Six dosing cylinders and the ball screw that drives their pistons share one horizontal plate. Datum: screw axis, top face; x along the row; mm.

- Cylinders: x ±155, ±310, ±465; waists 67 diameter, from 41 below to 7 above the top. They leave rearward.
- Two clamp bars, 436 long, front faces 1 behind the cylinders' axes. M10 levers stand 77.5 and 202 either side of x ±310; studs reach 25 before the axes.
- Screw support: pilot 57, M6 on a 70 circle.
- Motor lantern on top: M8, 90 square.
- Guides below: 25 diameter, x ±70, M10.
- Bearers: M10, x ±625, y ±50.
- Steel rib under the front, 65 before the axis: M8, x ±390, ±510.
- Switch bar: M5, x 60, front face, 20 down.
- Lift per cylinder: 848 N; one blocked, 3 kN.
- Between columns 1,324 apart.
- 60 a year.

Cylinders, screw and guides must stand parallel, so all their seats belong in one piece, cut from below in one set-up. I chose 6061-T6 plate, 1,290 x 150 x 40 mm, which mills quickly at 60 a year.

The cylinders leave rearward, so each has only a half-round seat. Behind the seats two bays, 440 mm wide, are open to the rear and take the clamp bars with 2 mm at each end. A 2 mm gap also remains between bar and plate, so the levers squeeze the waists. Their threads go 29 mm into the plate, past the studs' ends.

The weakest section is at the inner seats, where 41.5 x 40 mm remains. With an outer cylinder blocked, the moment there is at most 3,000 x 0.31 + 848 x 0.155 = 1,061 N m. That makes 96 MPa even if rib and bearers gave no help, about a third of the alloy's yield.

The guides sit 15 mm deep in the underside, which locates them before their screws are tightened.

The model, in OpenSCAD:

```openscad
// Cylinder plate. Origin: on the ball screw's axis, in its top face.

$fn = 96;
eps = 0.01;

SIDES = [-1, 1];

// clearance holes, ISO 273
CLEAR_8 = 9;
CLEAR_10 = 11;

// directions of drilling, as rotations of +z
UP = [0, 0, 0];
DOWN = [180, 0, 0];
FRONT = [90, 0, 0];  // -y
BACK = [-90, 0, 0];  // +y

DOSE_SUPPORT_BOLTS = 70;  // bolt circle
DOSE_SUPPORT_PILOT = 57;  // g6
LOCKING_D = 10;  // thread diameter
LOCKING_STUD = 80;
BEARER_X = 625;
PLATE_T = 40;
PLATE_BOLTS = [-50, 50];
UNIT_PITCH = 155;
UNIT_XS = [for (k = [-3, -2, -1, 1, 2, 3]) k * UNIT_PITCH];
PLATE_HALF = 645;
PLATE_D = 150;
PLATE_RIB_T = 20;
PLATE_RIB_Y = (PLATE_RIB_T - PLATE_D) / 2;
PLATE_RIB_XS = [for (s = SIDES, x = [390, 510]) s * x];
BANK_X = 2 * UNIT_PITCH;
WAIST_D = 67;
CLAMP_BAR_HALF = 218;
CLAMP_BAR_D = 55;
CLAMP_BAR_R = 8;
CLAMP_GAP = 2;
BANK_LEVERS = [for (s = SIDES, x = [UNIT_PITCH / 2, 202]) s * x];
LEVER_XS = [for (s = SIDES, x = BANK_LEVERS) s * BANK_X + x];
GUIDE_X = 70;
GUIDE_D = 25;
DOSE_LANTERN_BOLTS = 90;
SWITCH_X = 60;

THROUGH = PLATE_T + eps;

// The corners of a square pattern about the origin.
function square_points(a) = [for (i = SIDES, j = SIDES) [i * a / 2, j * a / 2, 0]];

// The points of a bolt circle about the origin.
function circle_points(d, angles = [45, 135, 225, 315]) =
    [for (a = angles) [d / 2 * cos(a), d / 2 * sin(a), 0]];

// Holes that go in at the points along way; tapped holes are drawn at the thread's diameter.
module drill(points, way, d, depth) {
    for (p = points)
        translate(p) rotate(way) translate([0, 0, -eps])
            cylinder(d = d, h = depth + eps);
}

// A bay for a clamp bar, open at the back of the plate.
module bay() {
    half = CLAMP_BAR_HALF + CLAMP_GAP;
    r = CLAMP_BAR_R + CLAMP_GAP;
    translate([0, 0, -PLATE_T - eps])
        linear_extrude(PLATE_T + 2 * eps)
            offset(r = r) offset(delta = -r)
                translate([-half, -CLAMP_GAP / 2])
                    square([2 * half, PLATE_D + CLAMP_GAP / 2]);
}

difference() {
    translate([-PLATE_HALF, -PLATE_D / 2, -PLATE_T])
        cube([2 * PLATE_HALF, PLATE_D, PLATE_T]);

    for (s = SIDES)  // bays for the clamp bars
        translate([s * BANK_X, 0, 0]) bay();
    drill([for (x = UNIT_XS) [x, 0, 0]], DOWN, WAIST_D, THROUGH);
    drill([for (x = LEVER_XS) [x, 0, -PLATE_T / 2]], FRONT, LOCKING_D, LOCKING_STUD - CLAMP_BAR_D + 5);
    drill([[0, 0, 0]], DOWN, DOSE_SUPPORT_PILOT, THROUGH);  // FK 20 mount
    drill(circle_points(DOSE_SUPPORT_BOLTS), DOWN, 6, 18);
    drill(square_points(DOSE_LANTERN_BOLTS), DOWN, CLEAR_8, THROUGH);
    drill([for (s = SIDES, y = PLATE_BOLTS) [s * BEARER_X, y, 0]], DOWN, CLEAR_10, THROUGH);
    drill([for (s = SIDES) [s * GUIDE_X, 0, 0]], DOWN, CLEAR_10, THROUGH);
    drill([for (s = SIDES) [s * GUIDE_X, 0, -PLATE_T]], UP, GUIDE_D, 15);
    drill([[SWITCH_X, -PLATE_D / 2, -PLATE_T / 2]], BACK, 5, 17);
    drill([for (x = PLATE_RIB_XS) [x, PLATE_RIB_Y, 0]], DOWN, CLEAR_8, THROUGH);
}
```
